A cell analyser joins thin fluid lines end to end at two places where the joint must also be anchored in an aluminium plate. The same part serves both.

- Each end takes a standard 1/4-28 flat-bottom fitting for 1.59 mm tube. The two ends are in line.
- The plates are 10 and 6 mm thick, each with a plain 12 mm hole. The part goes in from above.
- The lower fitting's port must open 17 mm below the plate's upper face, as that sets the height of a sampling probe.
- Under one plate, the part passes through a 14 mm hole in a cover.
- Fittings are tightened and undone by hand, with no second tool to hold the part.
- It carries cell samples, then diluted bleach, at up to 3 bar. Little sample should stay behind in it.
- Two per instrument make 800 a year.

Undoing a fitting must not turn the joint in its plate. The body is therefore knurled to 12.08 mm and pressed into the 12 mm hole, with a 0.5 mm chamfer to start it. A flange of 15 x 3 mm stops it on the upper face and leaves 17 mm below.

Each port is 6.5 mm deep with a flat floor, on which the fitting's ferrule seals. In a total length of 20 mm that leaves 7 mm between the floors. The bore there is 0.8 mm, so it holds only 0.5 x 7 = 3.5 µL of sample. It is also narrower than the 1.59 mm tube, whose end therefore lands on the floor.

PEEK withstands bleach and takes a clean thread. The wall round the threads is 2.9 mm, ample for 3 bar, which pushes on a port floor with 0.3 x 23 = 7 N. All features lie round one axis, so it is turned and knurled from bar.

The model, in build123d:

```python
"""Union."""

from build123d import *

BASE, TOP = (Align.CENTER, Align.CENTER, Align.MIN), (Align.CENTER, Align.CENTER, Align.MAX)
DOWN = (0, 0, -1)
CUT = Mode.SUBTRACT


def at(way, *points):
    """Places for holes and for what goes in them; way points out of the hole."""
    return [Plane(point, z_dir=way).location for point in points]


PORT_D, PORT_DEPTH, PORT_THREAD, PORT_CORE = 6.35, 6.5, 5.1, 5.45
UNION_D, UNION_L, UNION_FLANGE = 12, 20, 3
UNION_PORTS = [Pos(0, 0, UNION_FLANGE), *at(DOWN, (0, 0, UNION_FLANGE - UNION_L))]
PASSAGE_D = 0.8


def drill(places, d, depth):
    with Locations(*places):
        Cylinder(d / 2, depth, align=TOP, mode=CUT)


def port(places):
    drill(places, PORT_D, PORT_THREAD)
    drill(places, PORT_CORE, PORT_DEPTH)


def rod(d, z0, z1, mode=Mode.ADD):
    with Locations((0, 0, z0)):
        Cylinder(d / 2, z1 - z0, align=BASE, mode=mode)


with BuildPart() as union:
    rod(UNION_D + 0.08, UNION_FLANGE - UNION_L, 0)  # knurled, so that it doesn't turn with a fitting
    chamfer(union.edges().sort_by(Axis.Z)[0], 0.5)
    rod(UNION_D + 3, 0, UNION_FLANGE)
    port(UNION_PORTS)
    Hole(PASSAGE_D / 2)

result = union.part
```
